Two equal spur gears pass the drive for a robot's tool flange from one cross shaft to a parallel one 108 mm away, in a greased pocket whose wall lies 59 mm from each axis. Each gear sits, with retaining compound in its bore, on a 15 mm keyed shaft between the inner ring of a 15 x 35 mm ball bearing, whose face is the datum, and a circlip 20 mm in front of it; the bearing's housing ends flush with the datum and doesn't turn with the gear. The pocket's cast cover starts 20 mm in front of the datum; its hollow is 56.6 mm in radius there, about each axis, and its screw holes let it shift by 0.25 mm. They run at up to 2,900 rpm with 9.4 N m rated and 23 N m peak, the shop can't grind tooth flanks, and 40 gears are needed a year.

Equal gears 108 mm apart need a 108 mm pitch circle. Module 2 with 54 teeth gives it, and the 112 mm tip circle clears the pocket by 3 mm. The cover is tighter: its hollow is only 0.6 mm larger in radius than the tip circle. A casting can be off by that much, and teeth that ended level with the cover's face would then rub on it. So the teeth end 18 mm from the datum, 2 mm short of the cover, and a plain 32 mm hub runs on to 20 mm.

Peak tooth force is 23 N m / 0.054 m = 430 N. On the 16 mm face that is about 34 MPa at the root, so strength is easy; hardness is there for wear at 2,900 rpm. I use 42CrMo4, turned, broached, hobbed and hardened. The flanks stay as hobbed, so each tooth is cut 0.05 mm thin to leave room for distortion. Only the bore is ground afterwards, to 15.04 mm, and the key carries the torque.

The blank is 20 mm long and fills the space up to the circlip. Its first 2 mm is a 21 mm step that touches only the bearing's inner ring, so the toothed rim runs 2 mm clear of the standing housing. The keyway alone would leave only a 0.4 mm skin of this step at its corners, which can crack in hardening and drop chips into the gears. So before hardening, the step is milled open over the keyway, 5 mm wide and 2 mm deep. The 32 mm hub at the other end keeps 5.9 mm over the same corners.

The part in CadQuery (millimetres):

```python
"""Hand gear."""

import math
import cadquery as cq

SLIP = 0.04  # play of a keyed hub, which a set screw, a circlip or retaining compound holds
KEYS = {15: (5, 5, 3)}  # DIN 6885 keys by shaft: width, height, depth of seat
MODULE, TEETH = 2, 54
FACE = (2, 18)  # the span of z that the teeth cover; the teeth end 2 mm short of the cover
BACKLASH = 0.05  # off each tooth. The spur gears' flanks stay as hobbed and hardened, and are not ground
BORE, STEP_D = 15, 21
FACE_CLEAR = 12  # how high above a face its cutter clears
EDGE = 0.5
HUB_D = 32  # in front of the teeth, up to the circlip
LENGTH = 20


def keyway_reach(d):
    width, height, seat = KEYS[d]
    return d / 2 + height - seat + 0.3


def toothed(module, teeth, face):
    """A disc with 20 degree involute teeth; a tooth's middle lies on +x."""
    pitch_r, angle, pitch = module * teeth / 2, math.radians(20), 2 * math.pi / teeth
    base_r, root_r, tip_r = pitch_r * math.cos(angle), pitch_r - 1.25 * module, pitch_r + module

    def involute(a):
        return math.tan(a) - a

    def half(r):
        return pitch / 4 - BACKLASH / 2 / pitch_r + involute(angle) - involute(math.acos(min(base_r / r, 1)))

    def flank(k, side):
        angles = [(r, k * pitch + side * half(r)) for r in (root_r, pitch_r, tip_r)]
        return [(r * math.cos(a), r * math.sin(a)) for r, a in angles]

    profile = cq.Workplane("XY", origin=(0, 0, face[0])).moveTo(*flank(0, -1)[0])
    for k in range(teeth):
        up, down = flank(k, -1), flank(k, 1)[::-1]
        if k:
            profile = profile.lineTo(*up[0])
        profile = profile.threePointArc(up[1], up[2]).lineTo(*down[0]).threePointArc(down[1], down[2])
    return profile.close().extrude(face[1] - face[0])


step = cq.Workplane("XY").circle(STEP_D / 2).extrude(FACE[0])
hub = cq.Workplane("XY", origin=(0, 0, FACE[1])).circle(HUB_D / 2).extrude(LENGTH - FACE[1])
bore = cq.Workplane("XY").circle((BORE + SLIP) / 2).extrude(LENGTH)

# The keyway of the hub's bore, toward +x
key_width = KEYS[BORE][0]
keyway = cq.Workplane("XY").box(keyway_reach(BORE), key_width, LENGTH, centered=(False, True, False))

# opens the step over the keyway, which would leave a thin skin there
flat = cq.Workplane("XY", origin=(STEP_D / 2, 0, FACE[0] - FACE_CLEAR)).box(
    6, key_width, FACE_CLEAR, centered=(True, True, False)
)

gear = (
    toothed(MODULE, TEETH, FACE)
    .union(step)
    .union(hub)
    .cut(bore)
    .faces("<Z or >Z")
    .edges()
    .chamfer(EDGE)
    .cut(keyway)
    .cut(flat)
)

result = gear
```
